Please design the threaded neck for a drone's petrol tank, 200 a year. It stays in the tank's spout for good and takes the cap.

Heights are from the spout's mouth, along its axis.

- Spout: polyethylene, 32 mm outside. Its bore is 27.5 mm for the first 9.5 mm and widens below in a cone, which measures 28.65 mm at a depth of 10.5 mm. A band clamp, 6 mm wide, will squeeze it from outside.
- Cap: M32 × 2 inside thread, lower edge at 4.5 mm. Its flat gasket, 24 mm inside, seals on your rim at 14 mm.
- A rubber boot, 2.2 mm thick with a 27.4 mm bore, closes the bodywork round the neck. It has to sit between 2 mm and the cap's edge, and grip.

Crews fill from cans with a 21 mm spout. Expect petrol with oil, vibration and sun.

A polyethylene thread would wear and creep under the cap, and glue hardly holds on polyethylene, so the neck is a metal insert held by its shape. It is turned from 6061-T6, from both ends.

The 24 mm bore passes the can's spout and matches the gasket. Below, a 27.58 mm spigot goes 10.5 mm into the spout, the first 9.5 mm of it in the 27.5 mm bore with a slight squeeze. A 28.4 mm barb at its end snaps out where the spout widens, and the band clamp presses the plastic on to the spigot. The wall there is 1.8 mm.

A 34 mm flange, 2 mm thick, stops on the spout's mouth. Above it a groove of 29 mm diameter and 3 mm width does two jobs: the thread runs out into it, and the boot, stretched by 1.6 mm, sits in it under the cap's edge. The M32 × 2 thread fills the rest, up to the flat rim at 14 mm.

The part in FreeCAD (millimetres):

```python
"""Filler neck. z = 0 is the flange's upper face; the spout's mouth lies at z = -2."""

import FreeCAD as App
import Part
from FreeCAD import Vector

FILLER_D = 32
FILLER_H = 12
FILLER_BORE, NECK_RELIEF, NECK_FLANGE_D, SPIGOT_L = 24, (29, 3), 34, 10.5  # relief: diameter, width
SPIGOT_D, BARB_D, BARB_L = 27.58, 28.4, 2.5
SPOUT_Z = -2


def turned(points):
    """A profile of (radius, z) points revolved about z."""
    wire = Part.makePolygon([Vector(x, 0, z) for x, z in points + points[:1]])
    return Part.Face(wire).revolve(Vector(0, 0, 0), Vector(0, 0, 1), 360)


r, bore, flange, spigot, end = FILLER_D / 2, FILLER_BORE / 2, NECK_FLANGE_D / 2, SPIGOT_D / 2, SPOUT_Z - SPIGOT_L
root, width = NECK_RELIEF
part = turned([(bore, end - BARB_L), (spigot - 0.6, end - BARB_L), (BARB_D / 2, end - 0.5), (BARB_D / 2, end), (spigot, end), (spigot, SPOUT_Z), (flange, SPOUT_Z),
               (flange, 0), (root / 2, 0), (root / 2, width), (r, width), (r, FILLER_H - 1), (r - 1, FILLER_H), (bore, FILLER_H)])

result = part
Part.show(result)
```
